Design the top of a kettle's drop-in lid. Heights are from the rim of the kettle's neck, which is 112 mm across.

A separate copper skirt, 0.8 mm thick, centres the lid in the neck. It flares outward at 30 degrees from upright and ends 4.0 mm up, at a radius of 57.3 mm. The top must be joined to that edge for good. Steam leaves sideways through the flare, so keep at least 1.5 mm open between the rim and the top's edge.

In the middle stands a knob on a foot 7 mm across, held by a 4 mm rivet with a 9 mm washer underneath. The user lifts the whole lid by it, about 170 g.

The crown may be up to 20 mm high, and the edge must stay within 62 mm of the axis, clear of the handle. Steam condenses underneath. 1,500 a year, from a shop with spinning lathes.

The skirt's edge is a full ring, so I let the top grip it all round with no rivets. The lid is spun from 0.8 mm copper, its edge is annealed, and then it is curled under and over the flare at 1.6 mm outside radius. Tin, which also lines the underside, seals the seam.

The curl makes a smooth rolled edge 117 mm across. Its lowest point is 2.0 mm above the rim, which leaves the steam its way out.

From the edge a short brim runs inward, then a slope rises to a flat crown 80 mm across and 11.6 mm up. The step stiffens the thin sheet, and the flat gives the knob's foot and the washer a square seat. The centre hole is 4.1 mm. Before curling there is no undercut, so the sheet comes straight off a solid chuck.

CAD program (CadQuery, mm):

```python
"""Lid."""

from math import copysign, cos, radians, sin
import cadquery as cq

SHEET = 0.8
RIVET_PLAY = 0.1
LID_R, BEAD_R, BEAD_Z, BEAD_UNDER = 58.5, 1.6, 3.6, 100  # the curl goes so many degrees past upright
LID_RUN = [(BEAD_R, BEAD_UNDER + 80), 1.5, (8, -22), 5, (16, 32)]  # bead, brim, shoulder
KNOB_RIVET_D = 4


def beside(at, heading, by):
    """The point that lies so far to the left of a heading."""
    return at[0] - by * sin(radians(heading)), at[1] + by * cos(radians(heading))


def run(start, heading, moves):
    """A chain of tangent lines and arcs: the point and heading at the ends and middle of each."""
    chain = [(start, heading)]
    for move in moves:
        for _ in range(2):
            at, way = chain[-1]
            if isinstance(move, tuple):
                radius, turn = move
                left = copysign(radius, turn)
                centre = beside(at, way, left)
                way += turn / 2
                at = beside(centre, way, -left)
            else:
                at = beside(at, way - 90, move / 2)
            chain.append((at, way))
    return chain


def trace(wall, points, moves):
    """Draw the lines and arcs of a run through its points."""
    for move, middle, end in zip(moves, points[1::2], points[2::2]):
        wall = wall.threePointArc(middle, end) if isinstance(move, tuple) else wall.lineTo(*end)
    return wall


def wall_of(line, moves, thickness):
    """The section of a sheet that lies to the left of a run."""
    outside = [at for at, way in line]
    inside = [beside(at, way, thickness) for at, way in line]
    wall = trace(cq.Workplane("XZ").moveTo(*outside[0]), outside, moves)
    wall = wall.lineTo(*inside[-1])
    return trace(wall, inside[::-1], moves[::-1]).close()


# The outside of the lid's top, from its edge to the middle of the crown, with the rim at 0
heading = 90 - BEAD_UNDER
edge = beside((LID_R - BEAD_R, BEAD_Z), heading, -BEAD_R)
crown = run(edge, heading, LID_RUN)[-1][0][0]
moves = [*LID_RUN, crown]
lid_line = run(edge, heading, moves)

lid = (
    wall_of(lid_line, moves, SHEET)
    .revolve(360, (0, 0), (0, 1))
    .faces(">Z")
    .workplane(origin=(0, 0, 0))
    .hole(KNOB_RIVET_D + RIVET_PLAY)
)

result = lid
```
